Design the top ring of a buoy's sealed aluminium instrument cylinder. The datum is the cylinder's axis.

- Below: the cylinder wall, 700 mm outside and 5 mm thick, in 5052 aluminium, joined for good.
- Above: a lid ring, 880 mm outside and 660 mm bore, held by 16 M10 studs through 11 mm holes on an 800 mm circle, the first at 11.25 degrees. It seals on an O-ring of 710 mm inside diameter and 10 mm cord.
- Inside: a 115 kg rack hangs on four M8 screws at radius 290 mm, at 65, 115, 245 and 295 degrees. A 6 mm pin at radius 296 mm and 69 degrees sets its direction. On its way in, the rack needs a 620 mm circle, but only 215 mm to each side of the x-axis.

Inside pressure reaches 0.1 bar. The studs stay in for good. Sea air; 30 a year.

One plate has to seal the lid, locate it and carry the rack. I cut it by laser from 20 mm 5052 aluminium, which welds to the wall and stands sea air. The seal face is machined after that weld, because welding would pull it out of flat.

The mouth is 640 mm, so the rack passes. Four ears, 64 mm wide, reach in to radius 268 mm, where the rack is narrow enough to clear them, and take its screws.

Facing removes 2 mm outside a 656 mm circle. The low step that remains stands 2 mm clear of the lid's 660 mm bore all round, so it doesn't centre the lid. The studs do that, to 0.5 mm either way in the lid's 11 mm holes, which is close enough for a flat seal face. The ears keep their full 20 mm.

The groove is 13.5 mm wide and 7.6 mm deep. It squeezes the cord by 2.4 mm and is 77% full, so the rubber has room to swell. Under it 10.4 mm of metal remains. At 0.1 bar the lid lifts with 4.1 kN, about 250 N a stud, which 18 mm of thread holds easily.

The model, in build123d:

```python
"""Flange. Facing leaves a low step inside the lid's bore, and the ears that the rack hangs on."""

from math import cos, radians, sin
from build123d import *

THICK = 20
FACED = 2
SPIGOT_D = 656
COLLAR_D = 880
LID_BOLT_R = 400
LID_BOLTS = 16
MOUTH_D = 640
EAR_R = 268
EAR_W = 64
RACK_SCREW_R = 290
ORING_D, ORING_CORD, ORING_GROOVE, ORING_DEEP = 710, 10, 13.5, 7.6
INDEX_D = 6
RACK_ANGLES = (65, 115, 245, 295)
CUT = Mode.SUBTRACT


def polar(r, angle, z=0):
    return Vector(r * cos(radians(angle)), r * sin(radians(angle)), z)


def turn(angle):
    return Rot(0, 0, angle)


LID_HOLES = [polar(LID_BOLT_R, (k + 0.5) * 360 / LID_BOLTS) for k in range(LID_BOLTS)]
RACK_HOLES = [polar(RACK_SCREW_R, a) for a in RACK_ANGLES]
RACK_INDEX = polar(RACK_SCREW_R + 6, RACK_ANGLES[0] + 4)

with BuildPart() as p:
    with BuildSketch():
        Circle(COLLAR_D / 2)
        Circle(MOUTH_D / 2, mode=CUT)
        with Locations([turn(a) * Pos(EAR_R + EAR_W, 0) for a in RACK_ANGLES]):
            RectangleRounded(2 * EAR_W, EAR_W, 15)
    extrude(amount=THICK)
    with BuildSketch(Plane.XY.offset(THICK)):
        Circle(COLLAR_D / 2)
        Circle(SPIGOT_D / 2, mode=CUT)
    extrude(amount=-FACED, mode=CUT)
    with BuildSketch(Plane.XY.offset(THICK - FACED)):
        Circle((ORING_D + ORING_CORD + ORING_GROOVE) / 2)
        Circle((ORING_D + ORING_CORD - ORING_GROOVE) / 2, mode=CUT)
    extrude(amount=-ORING_DEEP, mode=CUT)
    with Locations(LID_HOLES):
        Hole(5)
    with Locations(RACK_HOLES):
        Hole(4)
    with Locations(RACK_INDEX):
        Hole(INDEX_D / 2)

result = p.part
```
